- Keeps an air-throttle needle from being screwed right out of a cylinder cap under pressure, while a screwdriver can still reach it.
- Datum: the cap's outer face, depths measured inward.
- Seat: a 6.0 mm hole in cast aluminium, 2.3 deep; below it the needle's bore is 4.8.
- Needle: a slotted neck of 3.6 diameter on a head of 4.7. The head's shoulder must be stopped at depth 2.3, when the needle is fully open.
- The ring may not stand out of the face.
- Load: a hand on the screwdriver, taken as 125 N outward. Air at 10 bar adds 18 N if the thread has let go.
- The ring goes in after the needle. 8,000 a year.

Since the ring follows the needle into the hole, a plain press fit is the simplest way to hold it, with no thread or clip in a seat only 2.3 mm deep. It is turned and parted off from C360 brass bar.

The outside is 6.04 mm, 0.04 over the hole, with a 0.5 mm chamfer on the leading end to start it straight. The bore of 3.8 mm passes the 3.6 mm neck with 0.1 mm round it and overlaps the 4.7 mm head by 0.45 mm all round, which is the stop. At 2 mm long it is pressed in until it lies 0.3 mm under the face, so its inner end stands at the 2.3 mm depth asked for. The push-out force against a heavy hand is still to be tested.

CAD program (CadQuery, mm):

```python
"""Needle ring. Pressed in over the needle, so that it cannot be screwed out; its chamfered end leads, at z = 0."""

import cadquery as cq

RING_D = 6
RING_BORE = 3.8
RING_L = 2
RING_TIGHT = 0.04
RING_LEAD = 0.5

result = (
    cq.Workplane("XY")
    .circle((RING_D + RING_TIGHT) / 2)
    .extrude(RING_L)
    .faces("<Z")
    .chamfer(RING_LEAD)
    .faces(">Z")
    .workplane()
    .hole(RING_BORE)
)
```
